In a robot joint, two cable bundles end at plugs on a round board. Something must anchor both, so that twisting and pulling never reach the plugs.

Positions count from the joint's axis and the board's top face.

- Bundle one, 8 mm thick (6.2 mm in one joint of three), rises along the axis through a 22 mm hole in the board. It lies in a steel tube, 20 mm outside and 17 mm inside, which ends level with the board's top face and turns by up to ±360°. The part may not touch that tube. Hold the bundle about 10 mm above the board. Below, it twists by up to ±360°.
- Bundle two, 8 mm thick, crosses 59 mm from the axis, 4 mm above the board, square to the line from axis to screw.
- Fixing points on that line: an M2.5 thread 42 mm out, and a 2.2 mm hole through the 1.6 mm board 14.5 mm out.
- The board's edge is 45.8 mm from the axis. Sockets have their centres 11 mm or more to either side of the line.
- Warm, dry, enclosed. 900 needed a year.

Both bundles can be held by ordinary cable ties, so the part only has to offer a post and a bar in the right places. It is printed in PA12: at 900 a year a mould for a shape with a post, a hook and a peg is hard to justify.

A 5 mm wide arm runs along the free line between the sockets, 2 mm above the board, so it clears the end of the turning tube. A 6 mm high foot takes the one screw. A 1.9 mm peg in the board's small hole stops the clip from turning round it.

The post stands 4.2 mm from the axis, so an 8 mm bundle rests against it without being pushed aside. It is 14 mm high, with room for a tie at 10 mm.

Past the board's edge a bar, 4 mm square in section, runs alongside the second bundle. A 1.5 mm lip at its free end keeps the tie from slipping off, and a slanted web stiffens its root.

The part in CadQuery (millimetres):

```python
"""Cable clip large. It stands on one screw of the drive board. Bundle one is tied to its post, bundle two to its bar."""

import cadquery as cq

BOARD_T = 1.6
CLIP_FOOT, CLIP_H, CLIP_OUT, CLIP_BAR = 6, 14, 9, 13

tube_r = 10
bundle_r = 4.2
spacer_r = 42
board_r = spacer_r + 3.8
CLEARANCE = {2.5: 2.9}


post, end = bundle_r, board_r + CLIP_OUT
peg_x = tube_r + 4.5

clip = (
    cq.Workplane("XZ")
    .polyline([(end, 2), (post, 2), (post, CLIP_H), (post + 3, CLIP_H), (post + 3, CLIP_FOOT), (end, CLIP_FOOT)])
    .close()
    .extrude(2.5, both=True)
    .edges("|Y and <X and <Z").fillet(1.5)
    .edges(cq.selectors.NearestToPointSelector((post + 3, 0, CLIP_FOOT))).fillet(1.5)
    .edges("|Y and >Z").fillet(1)
)

bar = (
    cq.Workplane("XY", origin=(0, 0, 2))
    .polyline([(end, 0), (end, CLIP_BAR), (end - 5.5, CLIP_BAR), (end - 5.5, CLIP_BAR - 2), (end - 4, CLIP_BAR - 2), (end - 4, 4), (end - 8, 0)])
    .close()
    .extrude(CLIP_FOOT - 2)
    .edges("|Z and >X and >Y").fillet(1)
)

foot = cq.Workplane("XY").center(spacer_r, 0).circle(3).extrude(CLIP_FOOT)

peg = (
    cq.Workplane("XZ", origin=(peg_x, 0, 0))
    .polyline([(0, -BOARD_T), (0.95, -BOARD_T), (0.95, 0), (2.2, 0), (2.2, 3), (0, 3)])
    .close()
    .revolve(360, (0, 0, 0), (0, 1, 0))
)

screw_hole = (
    cq.Workplane("XY", origin=(spacer_r, 0, -1))
    .circle(CLEARANCE[2.5] / 2)
    .extrude(CLIP_FOOT + 2)
)

result = clip.union(bar).union(foot).union(peg).cut(screw_hole)
```
